When a plasma torch hits a tipped-up part it must break away below 150 N at its tip and then go back by hand to the same place, and this plate is the half that comes off with the torch. The fixed half, whose datum is midway between its magnets, has two pot magnets of 290 N at ±31 mm standing 1.3 mm proud, three 12 mm balls standing 5 mm proud at (±43, -21) and (0, 21) mm, and 70 mm to one side an inductive switch of 2 mm range, flush with its face. Two torch clamps take M5 screws on the plate's far side at ±16 mm across and ±20 mm up, the torch tip hangs 194 mm below the datum, and spatter and dust are about; 120 a year.

Magnets need steel, and an inductive switch senses it at full range, so the plate is 6 mm S235, laser-cut to 132 x 60 mm, tumbled and zinc plated. It extends 80 mm to one side to cover the switch.

Three 90° cones sit on the balls and fix the plate's position completely. Each is 12 mm across at the mouth, which holds the plate 1.5 mm off the fixed half and 0.2 mm off the magnets, so it touches nothing but the balls.

A push outward at the tip tilts the plate about the upper ball: 580 N x 21 mm / 215 mm = 57 N, less what the 0.2 mm gap takes off the magnets. Inward it is 70 N about the lower pair. Sideways is stiffer and needs a test with friction.

As the cones ride out, the plate lifts 3.5 mm at the balls it leaves. The switch sits at mid-height between the upper ball and the lower pair, so a tilt lifts the plate half as much there: the gap grows from 1.5 to 3.25 mm, still past its range of 2 mm.

The clamp screws are countersunk on the ball side, so their heads stay below the face.

CAD program (CadQuery, mm):

```python
"""Torch plate. Two magnets draw its three cones onto the balls, and it touches nothing else. A crash lifts it 3.5 at the balls it rides off, and half that at the crash switch, whose gap grows to 3.25, still beyond its range of 2."""

import math
import cadquery as cq


def row(count, pitch):
    return [(k - (count - 1) / 2) * pitch for k in range(count)]


CLEAR = {3: 3.4, 4: 4.5, 5: 5.5, 6: 6.6, 10: 11}  # ISO 273, medium
FLOAT = 10
SLIDE_H = 70
FLOAT_H = SLIDE_H - FLOAT
FLOAT_SPAN = (-52, 80)
SEAT_GAP = 1.5
SEAT_BALLS, SEAT_BALL_D, SEAT_BALL_SUNK = [(-43, -21), (43, -21), (0, 21)], 12, 7
SEAT_CONE = SEAT_BALL_D * (1 + math.sqrt(2)) - 2 * (SEAT_BALL_SUNK + SEAT_GAP)  # the mouth of a 90 degree cone that sits on its ball
TORCH_PLATE_T = 6
CLAMP_ROWS, CLAMP_SCREWS, CLAMP_SINK = row(2, 40), row(2, 32), 11.6
SEAT_BALL_HOLE = 5

screws = [(x, y) for x in CLAMP_SCREWS for y in CLAMP_ROWS]

armature = (
    cq.Workplane("XY", origin=(sum(FLOAT_SPAN) / 2, 0, 0))
    .box(FLOAT_SPAN[1] - FLOAT_SPAN[0], FLOAT_H, TORCH_PLATE_T, centered=(True, True, False))
    .edges("|Z")
    .fillet(3)
)

# Both sets of countersinks open on the underside, where the workplane's y runs towards -Y
result = (
    armature.faces("<Z")
    .workplane(origin=(0, 0, 0))
    .pushPoints([(x, -y) for x, y in screws])
    .cskHole(CLEAR[5], CLAMP_SINK, 90)
    .pushPoints([(x, -y) for x, y in SEAT_BALLS])
    .cskHole(SEAT_BALL_HOLE, SEAT_CONE, 90)
)
```
